Cables pass through the middle of a robot joint, inside a motor shaft that spins at up to 3,800 rpm. Keep them apart, and carry the output's rotation to an encoder at the rear.

From the front end, z = 0: the output's hub holds the piece in a Ø20 bore to z = 12.5, behind a lip with a Ø17 hole. A lip seal for Ø20 turns with the shaft and rubs between z = 14 and 18. From there to z = 118.5 the shaft's bore is Ø24. The encoder's hub has a Ø20 bore and a shoulder at z = 123.8, with a Ø17 hole. An M2 set screw in this hub bears on the piece at z = 122.7.

Cable plugs of 10.7 × 4.4 and 10 × 5 must pass. A plastic bush snaps in behind the front lip: its bead is Ø17.6 and tapers to Ø16.4 at z = 2.5, and its bore is Ø15.6. There is grease at the front and hardly any load. 1,500 a year.

I cut it 123.8 mm long from stainless tube, and grind the outside down to about Ø20, which leaves a 1.5 mm wall. The Ø17 bore matches the holes at both ends, so a plug, 11.6 mm across its corners, finds no edge to catch on as it goes to the rear. Drawn forward, it can catch on the bush's end, which stands 0.7 mm inside the bore, so the bush is unsnapped first. To the spinning shaft 2 mm of air remains.

The seal's lip rubs at π × 0.020 × 63 = 4 m/s, which asks for a ground surface that doesn't rust. 304 is not hard, so wear under the lip has to be watched in testing.

The first 12.5 mm are Ø20.03, a press fit in the output's hub. The rest is Ø19.99, and slips through the seal and into the encoder's hub by hand, where the set screw makes the hub turn with it. The seal's lip wants to be led in from about Ø18, and the rear chamfer goes down only to Ø19.4, so a greased plug with a tapered nose sits in the tube's rear end while it passes the seal. The front mouth is opened to Ø17.8 and tapers back to Ø17 over 2.5 mm, to leave room for the bush's bead. Outer edges are chamfered for pressing in and for the hub.

The model, in OpenSCAD:

```openscad
// Large cable tube.

$fn = 96;

FIT = 0.005;  // off the tube's radius, so that it slips into the encoder's hub
PRESS = 0.015;  // on the radius of a press fit

face = -67.5;  // the next link's end
// Connections
spigot = 10.5;
// Reducer and output bearing
spline = [-64, -50];
// Motor and its shaft
tube_r = 10;
tube_bore_r = 8.5;
// Brake, encoders and board
ring_top = 44.8;

TUBE_STOP = 1.5;
GROMMET = [4, 1.5, 0.7];  // shank, head and wall
GROMMET_BEAD = 0.3;
GROMMET_PLAY = 0.1;

front = face - spigot + TUBE_STOP;
rear = ring_top + 2.5;
chamfer = 0.3;

// Shields the cables from the motor shaft, and brings the output's angle to the rear.
// The harness's plugs pass through it; its mouth is countersunk for the grommet's bead.
// Its front end, the brief's z = 0, lies at z = -76.5 here.
module cable_tube() {
    seat = tube_r + PRESS;
    shank = tube_r - FIT;
    mouth = tube_bore_r + GROMMET_BEAD + GROMMET_PLAY;
    throat = front + GROMMET[0] - TUBE_STOP;

    rotate_extrude()
        polygon([
            [mouth, front],
            [seat - chamfer, front],
            [seat, front + chamfer],
            [seat, spline[0]],
            [shank, spline[0]],
            [shank, rear - chamfer],
            [shank - chamfer, rear],
            [tube_bore_r, rear],
            [tube_bore_r, throat]
        ]);
}

cable_tube();
```
